- 30 a year, indoors.
- Replaces the bottom cover of a hobby servo in a robot's joint, and gives the joint its second bearing, opposite the output.
- Datum: output axis z, positive toward the output.
- Servo: open underside at z −14.5, x −30.5 to 10.2, 19.7 wide; motor tags inside need 2.5 mm. Four M2 × 30 screws, heads 4 mm, on 35.6 × 14.8 mm round x −10.15; their threads start at z 5.5.
- Cradle round the servo: floor at z −15.5, window 41.3 × 20.3 mm. It must be clamped toward the servo's ears. A 5 mm notch for the lead opens at the +x end.
- Next link's cheek: z −22 to −27, bore 8.4 mm, turning by up to 112 degrees. It is pushed on once the plate is fixed, must stay on, and must come off by hand.
- Side load in the bore: 20 N.

The bearing has to let the cheek on and then keep it, so plate and pin are one piece: an 8 mm pin, split, with lips 9.1 mm across. Each prong must give 0.35 mm in the 8.4 mm bore.

Rising from the plate's face, the prongs would be 8 mm long and strain by 3 × 3.4 × 0.35 / (2 × 8²) = 2.8 per cent, too much for PLA. I sink their root 2.8 mm into a dish. At 10.7 mm they strain by 1.6 per cent, and less with the tapered slot, which spreads the bend.

The plate is printed solid in PLA, on its long edge, so that the prongs bend along their layers and not across them.

Its rim bears on the cradle's floor, and the four screws, sunk 1.8 mm, pull it toward the ears with 5 mm of thread. A step enters the window, a recess clears the motor's tags, and a tab in the lead's notch stops anyone fitting the plate the wrong way round.

CAD program (CadQuery, mm):

```python
"""Base plate. Closes the servo and carries the split pin, whose lips snap through the cheek; the cradle is caught between its rim and the servo's ears."""

import cadquery as cq

FORK_W = 31
PIN_CHEEK_OUT = -27
LEAD_IN = 0.4
SERVO_L, SERVO_W, SERVO_AXIS = 40.7, 19.7, 10.2
SERVO_MID = SERVO_AXIS - SERVO_L / 2
SERVO_FLOOR = -14.5
SERVO_CORNER_R = 1
CASE_SCREWS = [(SERVO_MID + x, y) for x in (-35.6 / 2, 35.6 / 2) for y in (-7.4, 7.4)]
CASE_SCREW_D = 2
FIT = 0.3  # round the servo
CRADLE_FLOOR = -FORK_W / 2
PLATE_L, PLATE_W, PLATE_FACE, PLATE_CORNER_R, PLATE_EDGE = 42.7, 22.4, -21.3, 1.5, 0.8
PLATE_RECESS = 2.5  # room for the motor's tags and the servo's board
SCREW_SINK_D, SCREW_SINK = 4.4, 1.8
PIN_D, PIN_END = 8, -30.5
TAB_W, TAB_END = 4.4, 12.6  # it enters the lead's notch, so the plate goes on one way only
PUSH_FIT = 0.2
LIP_D, LIP_W, LIP_GAP, LIP_LEAD = 9.1, 3.5, 0.4, 1
SLOT_W, SLOT_MOUTH_L = 2.2, 1.2
WAIST_W, WAIST_Z, SLOT_ROOT_W = 4.6, -26.5, 1.2  # inside the bore the slot widens, then tapers: the prongs bend evenly and are thickest at the root
DISH_D, DISH_DEPTH, PIN_ROOT_R = 15, 2.8, 1  # the prongs rise from a dish under the cheek, which makes them long enough to snap

r, lip, root = PIN_D / 2, PIN_CHEEK_OUT - LIP_GAP, PLATE_FACE + DISH_DEPTH

lips = (
    cq.Workplane("XZ")
    .polyline([(0, PIN_END), (r, PIN_END), (LIP_D / 2, PIN_END + LIP_LEAD), (LIP_D / 2, PIN_END + LIP_LEAD + LEAD_IN), (r, lip), (0, lip)])
    .close()
    .revolve(360, (0, 0, 0), (0, 1, 0))
    .intersect(cq.Workplane("XY").box(2 * LIP_D, LIP_W, -4 * PIN_END))
)
pin = (
    cq.Workplane("XZ")
    .polyline([(0, PIN_END), (r - LEAD_IN, PIN_END), (r, PIN_END + LIP_LEAD), (r, PLATE_FACE), (0, PLATE_FACE)])
    .close()
    .revolve(360, (0, 0, 0), (0, 1, 0))
)
plate = (
    cq.Workplane("XY", origin=(SERVO_MID, 0, PLATE_FACE))
    .rect(PLATE_L, PLATE_W)
    .extrude(CRADLE_FLOOR - PLATE_FACE)
    .edges("|Z")
    .fillet(PLATE_CORNER_R)
    .faces("<Z")
    .edges()
    .chamfer(PLATE_EDGE)
    .union(pin.union(lips))
)

dish = (
    cq.Workplane("XZ")
    .moveTo(r, PLATE_FACE)
    .lineTo(DISH_D / 2, PLATE_FACE)
    .lineTo(r + PIN_ROOT_R + 0.1, root)
    .lineTo(r + PIN_ROOT_R, root)
    .tangentArcPoint((r, root - PIN_ROOT_R), relative=False)
    .close()
    .revolve(360, (0, 0, 0), (0, 1, 0))
)
plate = plate.cut(dish)

side = [(SLOT_W / 2, PIN_END), (SLOT_W / 2, PIN_END + SLOT_MOUTH_L), (WAIST_W / 2, WAIST_Z), (SLOT_ROOT_W / 2, root - 0.1)]
slot = (
    cq.Sketch()
    .polygon([*side, *[(-x, z) for x, z in side[::-1]], side[0]])
    .vertices("<X or >X")
    .fillet(WAIST_W / 2)
    .reset()
    .vertices(">Y")
    .fillet(SLOT_ROOT_W / 2)
    .reset()
)
plate = plate.cut(cq.Workplane("XZ").placeSketch(slot).extrude(r + PIN_ROOT_R, both=True))

# pilot in the cradle's window
pilot = (
    cq.Workplane("XY", origin=(SERVO_MID, 0, CRADLE_FLOOR))
    .rect(SERVO_L + FIT, SERVO_W + FIT)
    .extrude(SERVO_FLOOR - CRADLE_FLOOR)
    .edges("|Z")
    .fillet(SERVO_CORNER_R)
    .faces(">Z")
    .edges()
    .chamfer(PUSH_FIT)
)
tab = cq.Workplane("XY", origin=(SERVO_AXIS - 1, 0, SERVO_FLOOR - PLATE_RECESS)).box(
    TAB_END - SERVO_AXIS + 1, TAB_W, PLATE_RECESS, centered=(False, True, False)
)
recess = (
    cq.Workplane("XY", origin=(SERVO_MID - 6, 0, SERVO_FLOOR))
    .rect(18, SERVO_W - 4)
    .extrude(-PLATE_RECESS)
    .edges("|Z")
    .fillet(2)
)
plate = plate.union(pilot).union(tab).cut(recess)

underside = cq.Workplane(cq.Plane(origin=(0, 0, PLATE_FACE), xDir=(1, 0, 0), normal=(0, 0, -1)))
result = (
    plate.copyWorkplane(underside)
    .pushPoints(CASE_SCREWS)
    .cboreHole(CASE_SCREW_D + 0.4, SCREW_SINK_D, SCREW_SINK)
)
```
